Upper housing of a cleaning head that slides between two rails. x is from its centre, y from its inner end, z above the glass.

- Lower housing: rim at z = 54, 162 mm wide, tapering from y = 270 to a nose at 388. A lip 1.8 mm high stands on it, 1.2 mm in from the edge. Bosses end at z = 63.8: (±64.5, 44.5), (±64.5, 123.5), (±61, 285).
- Rails, gripped by guides on the shoulders: inner faces at x = ±51; stops under them hang to z = 67. The frame's arch peaks at z = 136, flat between x = ±12, and falls on each side through x = 30, z = 130 to x = 49.6, z = 116.
- Inside: a lift motor at (0, 31.5) up to z = 129.5; a fan round y = 252, from a floor at z = 52.2 up to z = 78.2, its 25 mm wide outlet at x = 21, y = 294. Foam tape 3 mm thick seals the outlet and the floor before it.
- A 22 mm drive pinion at y = 87, z = 85.2 reaches x = 68, and stays on when the cover comes off. The 36 x 17 mm flange of its bush housing lies inside the cover, out to x = 47.3; a rubber seal and the guide close the opening round it.
- Through the cover: an M10 cable socket in the shoulder at (61.8, 109), and a light strip of 3.5 x 47.9 mm in the top at (0, 111).
- A removable dust bin sits behind a chevron seam, at y = 174 in the middle and 186 at its sides, takes air at (21, 303) through a 22 x 18 mm pipe, and vents downward at y = 336. Two 8 x 3 mm magnets, at (39.5, 209) and (-38.5, 300), hold it.
- Sun and dust. 3,000 a year.

The heights follow from the neighbours. The shoulders lie at z = 66, 1 mm under the stops. Between the rails a hood rises to 133 mm: its 2.2 mm wall clears the lift motor by just under 1 mm, and the arch clears the hood by 3 mm at its peak and 2 mm on its flanks. The hood's sides keep about 1.5 mm from the rails. Behind it the roof drops to a deck at 81 mm, just over the fan, which leaves the bin its height.

ASA stands the sun, and one moulding parted at the rim makes all of this. A window 23.2 mm wide through wall and shoulder lets the cover lift straight past the 22 mm pinion.

A duct under the deck takes the fan's outlet between its cheeks and leads it up to the bin's pipe. Two cones on the deck guide the bin to its seat above the magnets, and a groove 6 mm deep lets the filtered air out at the nose.

Collars inside find the lower housing's bosses, and short keys on the shoulders set the gauge of the guides.

CAD program (build123d, mm):

```python
"""Head cover."""

import math
from functools import cache
from build123d import *

WALL = 2.2
DRAFT = 1.0
FINE_DRAFT = 0.6  # on guides, ribs and bores
CLEAR = 3.4  # hole that passes a 2.9 or M3 screw
TOWER_D = 7.0  # tall bosses, cored from below
LIP_H, LIP_IN = 1.8, 1.2  # a lip on each lower housing stands up inside its cover
RACK_X = 64.5
SLIDER_SCREW_Y = 39.5
SLIDER_KEY_Y = (-11, 34)
SLIDER_KEY_W = 2.4
SLIDER_KEY_END = 61
BUS_X = 61.8
BUS_Y = 25
BUS_THREAD = 10
WINDOW_W, WINDOW_TOP, WINDOW_END = 23.2, 95, 68.7  # the cover lifts past the pinion
BRACKET_T = 2.28
BRACKET_IN = 42
HOUSING_FLANGE = (36, 17)
HOUSING_T = 3
HEAD_W = 81
RIM = 54
SHOULDER = 66
HEAD_PLAN = [(67, 0), (HEAD_W, 15), (HEAD_W, 270), (72, 325), (61, 372), (51, 388)]
HOOD_W, HOOD_TOP, HOOD_R, HOOD_KNEE = 49.8, 133, 70, 112
SEAM_TIP, SEAM_SIDE = 172, 186  # the chevron between hood and bin
STRIP_Y, STRIP_L, STRIP_W = 111, 48, 3.6
DECK_Z = 81
BIN_W = 48
BIN_CORNER, BIN_TIP, BIN_NOSE_W = 356, 379, 45
HEAD_SLIDER_Y, HEAD_MOTOR_Y = 84, 87
COVER_SCREWS = [(-61, 285), (61, 285)]
MAGNETS = [(39.5, 209), (-38.5, 300)]
BIN_CONES, CONE_D, CONE_H, CONE_ANGLE = [(0, 208), (-14, 300)], 9, 7, 25  # they lead the bin to its seat
DUCT_X, DUCT_Y, DUCT_W, DUCT_L = 21, 303, 22, 18
NOZZLE_W = 25
DUCT_START = 286
FOAM_GAP = 2
FILTER_Y = 336
FILTER_W = 48
FILTER_L = 36
EXHAUST_H = 6
ROOF_HIGH = 50
CUT = Mode.SUBTRACT
SIDES = (1, -1)


def tan(degrees):
    return math.tan(math.radians(degrees))


def outline(points):
    """The face inside corners (x, y) or (x, y, radius), listed anticlockwise."""
    corners = []
    for before, here, after in zip(points[-1:] + points[:-1], points, points[1:] + points[:1]):
        at, radius = Vector(*here[:2]), here[2] if len(here) > 2 else 0
        a, b = ((Vector(*p[:2]) - at).normalized() for p in (before, after))
        half = math.radians(a.get_angle(b)) / 2
        run, rise = radius / math.tan(half), radius / math.sin(half) - radius
        corners.append((at + a * run, at + (a + b).normalized() * rise, at + b * run) if radius else (at,))
    edges = []
    for corner, following in zip(corners, corners[1:] + corners[:1]):
        edges += [Edge.make_three_point_arc(*corner)] if len(corner) == 3 else []
        edges += [Edge.make_line(corner[-1], following[0])] if (corner[-1] - following[0]).length > 1e-6 else []
    return Face(Wire(edges))


def both_sides(half):
    """An outline that is symmetric about x = 0, from its right half."""
    return half + [(-p[0], *p[1:]) for p in half[::-1] if p[0]]


def oblong(x, y, wide, long, radius=0):
    return [(x + i * wide / 2, y + j * long / 2, radius) for i, j in ((1, -1), (1, 1), (-1, 1), (-1, -1))]


def inset(points, by):
    """The same outline, moved inward."""
    moved = []
    for before, here, after in zip(points[-1:] + points[:-1], points, points[1:] + points[:1]):
        a, b = ((Vector(*q[:2]) - Vector(*p[:2])).normalized() for p, q in ((before, here), (here, after)))
        at = Vector(*here[:2]) + Vector(-a.Y - b.Y, a.X + b.X) * (by / (1 + a.dot(b)))
        radius = here[2] if len(here) > 2 else 0
        moved.append((at.X, at.Y, radius and max(radius - math.copysign(1, a.cross(b).Z) * by, 1)))
    return moved


def prism(points, start, end, draft=DRAFT):
    """The outline at height start, drawn to height end; it narrows on the way by the draft."""
    solid = Solid.extrude(outline(points).moved(Pos(0, 0, start)), (0, 0, end - start))
    sides = [face for face in solid.faces() if abs(face.normal_at().Z) < 0.5]
    return solid.draft(sides, Plane((0, 0, start), z_dir=(0, 0, end - start)), draft) if draft else solid


def peg(at, d, start, end, draft=FINE_DRAFT):
    """A round boss or hole, d across at height start; it narrows toward end by the draft."""
    plane, long = Plane((*at, start), z_dir=(0, 0, end - start)), abs(end - start)
    return Solid.make_cone(d / 2, d / 2 - long * tan(draft), long, plane) if draft else Solid.make_cylinder(d / 2, long, plane)


def level(z):
    return (0, 0, z), (1, 0, z), (0, 1, z)


def ramp(a, b):
    """A facet that runs along x through two points (y, z)."""
    return (0, *a), (0, *b), (1, *a)


def upright(a, b, z, lean=DRAFT):
    """A facet through two points (x, y) at height z, which leans to the left of their line as it rises."""
    left = Vector(a[1] - b[1], b[0] - a[0]).normalized() * tan(lean)
    return (*a, z), (*b, z), (a[0] + left.X, a[1] + left.Y, z + 1)


def faceted(inside, facets, cuts=(), wall=0.0, radius=0.0, ends=(1,), sides=SIDES):
    """The body round a point that facets of three points bound, mirrored in x (sides) and y (ends), with blended edges.
    cuts are the facets at which it is open; with a wall it is the room inside, which runs past them."""
    solid, rims, seen = Solid.make_box(2000, 2000, 2000, Plane((-1000, -1000, -1000))), [], set()
    for points in (*cuts, *facets):
        a, b, c = map(Vector, points)
        out = (b - a).cross(c - a).normalized()
        out = -out if out.dot(Vector(inside) - a) > 0 else out
        a += out * (bool(wall) if points in cuts else -wall)
        for i, j in ((i, j) for i in sides for j in ends):
            plane = Plane((i * a.X, j * a.Y, a.Z), z_dir=(i * out.X, j * out.Y, out.Z))
            if (key := tuple(round(v, 5) for v in (*plane.z_dir, plane.z_dir.dot(plane.origin)))) not in seen:
                seen.add(key)
                solid = solid.split(plane, Keep.BOTTOM)
                rims += [plane] * (points in cuts)
    creases = [e for e in solid.edges() if not any(all(abs(p.z_dir.dot(Vector(v) - p.origin)) < 1e-5 for v in e.vertices()) for p in rims)]
    return solid.fillet(radius - wall, creases) if radius else solid


def tower_collar(at, ceiling):
    return peg(at, TOWER_D + 3.4, ceiling + 1, ceiling - 2, DRAFT) - peg(at, TOWER_D + 0.2, ceiling, ceiling - 2, -DRAFT * 3)


def rim_rebate(plan):
    return prism(inset(plan, LIP_IN - 0.15), RIM, RIM + LIP_H + 0.2, 3)


def slider_keys(middle):
    """On a cover's shoulders. Each slider is pushed against the ends of two, which sets the gauge."""
    plan = lambda y: oblong((HOOD_W - 1 + SLIDER_KEY_END) / 2, y, SLIDER_KEY_END - HOOD_W + 1, SLIDER_KEY_W)
    return [Pos(0, middle) * Rot(0, 0, turn) * prism(plan(y), SHOULDER, SHOULDER + 2) for turn in (0, 180) for y in SLIDER_KEY_Y]


HOUSING_FACE = BRACKET_IN + BRACKET_T + HOUSING_T


def shaft_window(y):
    """Through a cover's wall and shoulder, with a shallow relief inside the wall for the flange of the bush housing."""
    window = oblong((BRACKET_IN + WINDOW_END) / 2, y, WINDOW_END - BRACKET_IN, WINDOW_W, 0.5)
    relief = oblong(HOUSING_FACE - 1, y, 3.8, HOUSING_FLANGE[0] + 2)
    return prism(window, SHOULDER - 5, WINDOW_TOP, FINE_DRAFT) + prism(relief, SHOULDER - 5, WINDOW_TOP, FINE_DRAFT)


def crown(top, radius, half, low):
    """The section of hood and bin: upright sides under an arc."""
    edge = top - radius + math.sqrt(radius**2 - half**2)
    with BuildSketch() as section:
        with BuildLine():
            Polyline((-half, edge), (-half - (edge - low) * tan(FINE_DRAFT), low), (half + (edge - low) * tan(FINE_DRAFT), low), (half, edge))
            ThreePointArc((half, edge), (0, top), (-half, edge))
        make_face()
        fillet(section.vertices().group_by(Axis.Y)[-1], radius - HOOD_R + 14)
    return section.face()


def slider_screws(middle):
    return [(side * RACK_X, middle + end * SLIDER_SCREW_Y) for side in SIDES for end in SIDES]


def chevron(gap):
    """The seam between hood and bin, moved outward by gap, as corners that run from +x to -x."""
    far = SEAM_TIP + (SEAM_SIDE - SEAM_TIP) * 60 / BIN_W
    return [(60, far + gap), (0, SEAM_TIP + gap, 40), (-60, far + gap)]


def exhaust_groove(wall=0.0):
    return prism(inset(oblong(0, FILTER_Y + 30, FILTER_W, FILTER_L + 60, 3), -wall), DECK_Z + 1, DECK_Z - EXHAUST_H - wall)


@cache
def cover_hull(wall=0.0):
    top = both_sides(HEAD_PLAN)
    runs = list(zip(top, top[1:]))[:len(HEAD_PLAN)]
    walls = [upright(a, b, RIM) for a, b in runs] + [ramp((0, RIM), (1, RIM + 1 / tan(DRAFT)))]
    bevels = [upright(a, b, RIM + 4, 36) for a, b in runs]
    front = [walls[-1], ramp((1, HOOD_KNEE), (6, HOOD_TOP))]
    nose = [(BIN_W, 100), (BIN_W, SEAM_SIDE), (BIN_NOSE_W, BIN_CORNER, 12), (0, BIN_TIP + 2, 20)]
    with BuildPart() as hood:
        extrude(Plane.XZ * crown(HOOD_TOP - wall, HOOD_R - wall, HOOD_W - 0.5 - wall, RIM + 6), amount=-200)
        add(faceted((0, 100, 100), front, [], wall), mode=Mode.INTERSECT)
        add(prism(inset([(-60, 260)] + chevron(0)[::-1] + [(60, 260)], -wall), DECK_Z - 30, HOOD_TOP + 1, -FINE_DRAFT), mode=CUT)
    with BuildPart() as hull:
        add(faceted((0, 200, 60), walls + bevels + [level(SHOULDER)], [level(RIM)], wall))
        add([hood.part, prism(inset(both_sides(nose), wall), DECK_Z - wall, RIM + 6, -DRAFT)])
        add(exhaust_groove(wall), mode=CUT)
        add([peg(at, 8 + 2 * wall, DECK_Z, DECK_Z - 3 - wall, 0 if not wall else DRAFT) for at in MAGNETS], mode=CUT)
    return hull.part


def spigot(play=0.0):
    """The cone at the foot of the bin's pipe, which sits in the deck."""
    return prism(oblong(DUCT_X, DUCT_Y, DUCT_W + 3.2 + 2 * play, DUCT_L + 3.2 + 2 * play, 2), DECK_Z - WALL, DECK_Z, -CONE_ANGLE)


def bin_cones(grow, start):
    return [peg(at, CONE_D + 2 * (grow - (start - DECK_Z) * tan(CONE_ANGLE)), start, DECK_Z + CONE_H + grow, CONE_ANGLE) for at in BIN_CONES]


def duct_plan(wall=0.0):
    """The duct from the fan up to the bin is open toward the fan, whose nozzle it takes between its cheeks."""
    half, start, end = NOZZLE_W / 2 + FOAM_GAP + wall, DUCT_START - 2 * (wall <= 0), DUCT_Y + DUCT_L / 2 + 2.5 + wall
    return [(DUCT_X + half, start), (DUCT_X + half, end, 2 + wall), (DUCT_X - half, end, 2 + wall), (DUCT_X - half, start)]


ceiling, foot = SHOULDER - WALL, ROOF_HIGH + WALL + FOAM_GAP
with BuildPart() as cover:
    add(cover_hull())
    add([cover_hull(WALL), rim_rebate(both_sides(HEAD_PLAN))], mode=CUT)
    screws = slider_screws(HEAD_SLIDER_Y) + COVER_SCREWS
    add([tower_collar(at, ceiling) for at in screws])  # collars that find the chassis
    add(prism(duct_plan(2.2), DECK_Z - 1, foot, FINE_DRAFT) - prism(duct_plan(), DECK_Z - WALL, foot, -FINE_DRAFT))
    add(slider_keys(HEAD_SLIDER_Y) + bin_cones(0, DECK_Z))
    add([spigot(0.3), shaft_window(HEAD_MOTOR_Y)], mode=CUT)
    add([peg(at, CONE_D - 3, DECK_Z - WALL, DECK_Z + CONE_H - 3, CONE_ANGLE - 5) for at in BIN_CONES], mode=CUT)
    add([peg(at, CLEAR, ceiling, SHOULDER, 0) for at in screws] + [peg((BUS_X, HEAD_SLIDER_Y + BUS_Y), BUS_THREAD + 0.2, ceiling, SHOULDER, 0)], mode=CUT)
    add(prism(oblong(0, STRIP_Y, STRIP_W, STRIP_L, 1.7), HOOD_TOP - 2.8, HOOD_TOP, 0), mode=CUT)

result = cover.part
```
